Glaziers turn and steady a pane by a handle at each end of the lifter's beam. The handle is welded to an end plate 40 mm wide, 240 mm high and 3 mm thick, 573 mm from the hub, which is backed by two tubes whose inner walls lie 95 to 98 mm above and below its middle. A suction pad 310 mm across, centred 510 mm from the hub, stands in front of the beam, and a gloved hand must hold outside its rim. Turning an off-centre 300 kg pane takes about 90 N, but people will pull with 250 N in any direction; 300 handles a year.

The pad's rim reaches 665 mm from the hub, 92 mm beyond the plate, so the grip has to lie further out than that. I set it 118 mm from the plate, at 691 mm.

The two roots are 184 mm apart. Bar of 14 mm then stands partly over the tubes' inner walls, where a pull goes into the frame and not just into the 3 mm plate.

From the roots the bar runs straight for 28 mm and leans inward by 18° to a straight grip of 93 mm between bends of 24 mm radius. It is one piece of round bar, bent cold, with no joints or sharp edges at the hand.

A pull of 250 N toward or away from the glass puts 125 N × 118 mm = 15 N m on each root, or 55 MPa. S355 leaves plenty for knocks in the van.

CAD program (OpenSCAD, mm):

```openscad
// End handle. The origin lies on the end plate's outer face, 573 mm from the hub and midway between the roots; x points away from the hub, y runs along the plate's height.

$fn = 96;

END_HANDLE_D = 14;
END_HANDLE_OUT = 118;
END_HANDLE_TAPER = 18;
END_HANDLE_R = 24;

// The [point, heading] of each cross-section along the moves.
function stations(here, heading, moves, i = 0) =
    i == len(moves) ? [[here, heading]] :
    is_list(moves[i]) ?
        let (
            angle = moves[i][0],
            radius = moves[i][1],
            centre = here + radius * [-sin(heading), cos(heading)],
            steps = ceil($fn * angle / 360),
            end = heading + angle
        )
        concat(
            [for (k = [0 : steps - 1])
                let (a = heading + angle * k / steps)
                [centre + radius * [sin(a), -cos(a)], a]],
            stations(centre + radius * [sin(end), -cos(end)], end, moves, i + 1)
        ) :
        concat(
            [[here, heading]],
            stations(here + moves[i] * [cos(heading), sin(heading)], heading, moves, i + 1)
        );

// Sweeps a rod in the XY plane; a move is a straight length, or [angle, radius] to the left.
module bent_rod(d, start, heading, moves) {
    path = stations(start, heading, moves);
    n = $fn;
    last = len(path) - 1;

    points = [
        for (s = path, k = [0 : n - 1])
            let (t = 360 * k / n, side = d / 2 * cos(t))
            [s[0][0] - side * sin(s[1]), s[0][1] + side * cos(s[1]), d / 2 * sin(t)]
    ];
    skin = [
        for (i = [0 : last - 1], k = [0 : n - 1])
            let (next = (k + 1) % n)
            [i * n + next, i * n + k, (i + 1) * n + k, (i + 1) * n + next]
    ];
    ends = [
        [for (k = [0 : n - 1]) k],
        [for (k = [n - 1 : -1 : 0]) last * n + k]
    ];

    polyhedron(points = points, faces = concat(skin, ends), convexity = 4);
}

END_HANDLE_ROOT = 92;
END_HANDLE_STUB = 28;
END_HANDLE_SIDE = (END_HANDLE_OUT - END_HANDLE_STUB - END_HANDLE_R) / cos(END_HANDLE_TAPER);
END_HANDLE_HALF = [
    END_HANDLE_STUB,
    [END_HANDLE_TAPER, END_HANDLE_R],
    END_HANDLE_SIDE,
    [90 - END_HANDLE_TAPER, END_HANDLE_R]
];
END_HANDLE_PATH = concat(
    END_HANDLE_HALF,
    [2 * (END_HANDLE_ROOT - END_HANDLE_R - END_HANDLE_SIDE * sin(END_HANDLE_TAPER))],
    [for (i = [len(END_HANDLE_HALF) - 1 : -1 : 0]) END_HANDLE_HALF[i]]
);

bent_rod(END_HANDLE_D, [0, -END_HANDLE_ROOT], 0, END_HANDLE_PATH);
```
